One person pushes and steers a loading trolley, and also releases its docking hook, from a cross bar at the rear, 918 mm above the floor. This brief covers the bar.

- Supports: two flat arms, 40 mm wide, with their inner faces 1,360 mm apart. They have no holes.
- A bought cable lever clamps round the bar, 430 mm from its middle. The clamp fits 33.7 mm tube and is 20 mm wide. It is a closed ring, which goes on over an end of the bar.
- Hands may grip anywhere along the bar, often in oily gloves.
- Load: 300 N, pushed or pulled, at worst all of it at mid-span.
- The bar mustn't give noticeably: up to 5 mm at mid-span is acceptable.
- Water and alkaline detergent drip on it and must not collect inside.
- Yearly need: 40.

The lever's clamp calls for 33.7 mm, and a hand closes well round that size, so the bar is plain 33.7 × 2 mm round tube in stainless 304. It is sawn to 1,360 mm, the distance between the arms, and its square ends are welded to their flat faces. The lever's clamp must be slid on before that, as the arms then close both ends. The arms cover the open ends, so with the weld run all round no water gets in. A continuous tube also leaves the width free for gripping, but for the lever's clamp.

At worst the full push comes at the middle. With the ends counted as free, 300 × 1,360 / 4 = 102,000 N·mm on 1,490 mm³ gives 68 MPa, about a third of the yield of annealed 304. The bar then bends by some 3 mm, inside the 5 mm allowed.

Saw and weld are all it needs: there are no bends, and no holes that would weaken the middle.

The part in build123d (millimetres):

```python
"""Handle bar, drawn upright: it runs along z from one end at z = 0, and its middle is at z = 680."""

from build123d import *

X, Y, Z = Vector(1, 0, 0), Vector(0, 1, 0), Vector(0, 0, 1)
CUT = Mode.SUBTRACT
LOW = (Align.CENTER, Align.CENTER, Align.MIN)
TUBE = 40
LEG_Y = 660
DECK_HALF = LEG_Y + TUBE / 2
HANDLE_D = 33.7


def place(at, z=Z, x=None):
    """The location at a point, with its z axis, and its x axis if given, along these ways."""
    return Plane(at, x_dir=x or (Y if abs(z.X) > 0.999 else None if z.X else X), z_dir=z).location


def boss(d, length, at=(0, 0, 0), way=Z, mode=Mode.ADD):
    with Locations(place(at, way)):
        Cylinder(d / 2, length, align=LOW, mode=mode)


d = HANDLE_D
bore = HANDLE_D - 4
length = 2 * DECK_HALF

with BuildPart() as part:
    boss(d, length)
    boss(bore, length, mode=CUT)

result = part.part
```
